A diffusion pump of up to 20 kg hangs under a microscope's main valve, whose bolt circle is smaller than the pump's, and this part joins the two vacuum-tight. On top it meets the valve's flat face to JIS B 2290 annex size 80, 160 mm across with a 96 mm opening, a 4 mm O-ring of 99 mm bore and four M8 bolts on a 135 mm circle; its underside, the datum, lies on a flat baffle rim from 112 to 145 mm diameter with a 4 mm O-ring of 119 mm bore, and M10 bolts on a 160 mm circle of eight places rise 11 mm above it. Those bolts are tightened to 10 Nm, about 5 kN each (10 / (0.2 × 0.010)), up to 90 mm of height is free, the bore sees high vacuum, and 200 a year are built.

Two bolt circles and two seals have to share one ring with the widest possible bore. I turn it from mild steel hollow bar and nickel-plate it, so that it doesn't rust at the seals or in the vacuum.

The 96 mm bore runs straight through, as wide as the valve's opening. A collar 177 mm across and 19 mm high takes the M10 threads. They are 13.3 mm deep, so the bolts' 11 mm never bottom. Above the collar the ring narrows to 160 mm to match the valve, which saves about 1 kg. The whole is 49 mm high and weighs about 5.5 kg.

Both O-ring grooves are 5 mm wide and 3 mm deep, which squeezes the 4 mm cord by 25 %. They are polished as the part spins, so that any marks run along the seal, not across it. Their edges are broken by only 0.2 mm.

The four M8 threads are 16 mm deep, two diameters.

CAD program (OpenSCAD, mm):

```openscad
// Adapter.

$fn = 192;

EDGE = 0.4;         // chamfer: plain edges
LEAD = 0.7;         // chamfer: outer edges of collar and top
GROOVE_EDGE = 0.2;  // chamfer: the adapter's seal grooves
GROOVE = [5, 3];    // 4 mm O-ring cord: groove width and depth
INLET_PCD = 160;
INLET_HOLES = 8;
INLET_START = 22.5;
INLET_SEAL = 120;
ADAPTER_H = 49;
ADAPTER_BORE = 96;
COLLAR_D = 177;
COLLAR_H = 19;
TOP_D = 160;
TOP_PCD = 135;
TOP_SEAL = 100;
TOP_TAP = 16;
TOP_SINK = 9;
COLLAR_TAP = 13.3;
PITCH = [[8, 1.25], [10, 1.5]];
CORE = [[8, 6.8], [10, 8.5]];
eps = 0.01;

function drilled_depth(m, thread) = thread + 1.6 * lookup(m, PITCH);

module polar(pcd, count, start) {
    for (i = [0 : count - 1])
        rotate([0, 0, start + i * 360 / count])
            translate([pcd / 2, 0, 0])
                children();
}

module body() {
    bore = ADAPTER_BORE / 2;
    collar = COLLAR_D / 2;
    top = TOP_D / 2;
    rotate_extrude()
        polygon([
            [bore, EDGE], [bore + EDGE, 0],
            [collar - LEAD, 0], [collar, LEAD],
            [collar, COLLAR_H - LEAD], [collar - LEAD, COLLAR_H],
            [top, COLLAR_H],
            [top, ADAPTER_H - LEAD], [top - LEAD, ADAPTER_H],
            [bore + EDGE, ADAPTER_H], [bore, ADAPTER_H - EDGE]
        ]);
}

// A seal groove with chamfered edges, down from z = 0.
module face_groove(bore) {
    inner = bore / 2;
    outer = inner + GROOVE[0];
    flare = GROOVE_EDGE + eps;
    rotate_extrude()
        polygon([
            [inner, -GROOVE[1]], [outer, -GROOVE[1]],
            [outer, -GROOVE_EDGE], [outer + flare, eps],
            [inner - flare, eps], [inner, -GROOVE_EDGE]
        ]);
}

// A blind thread and its core hole, down from z = 0.
module tapped(m, thread) {
    depth = drilled_depth(m, thread);
    translate([0, 0, -thread])
        cylinder(d = m, h = thread + eps);
    translate([0, 0, -depth])
        cylinder(d = lookup(m, CORE), h = depth + eps);
}

module countersink(d) {
    translate([0, 0, -d / 2])
        cylinder(r1 = 0, r2 = d / 2 + eps, h = d / 2 + eps);
}

difference() {
    body();
    translate([0, 0, ADAPTER_H]) {
        face_groove(TOP_SEAL);
        polar(TOP_PCD, 4, 45) {
            tapped(8, TOP_TAP);
            countersink(TOP_SINK);
        }
    }
    mirror([0, 0, 1]) {
        face_groove(INLET_SEAL);
        polar(INLET_PCD, INLET_HOLES, INLET_START)
            tapped(10, COLLAR_TAP);
    }
}
```
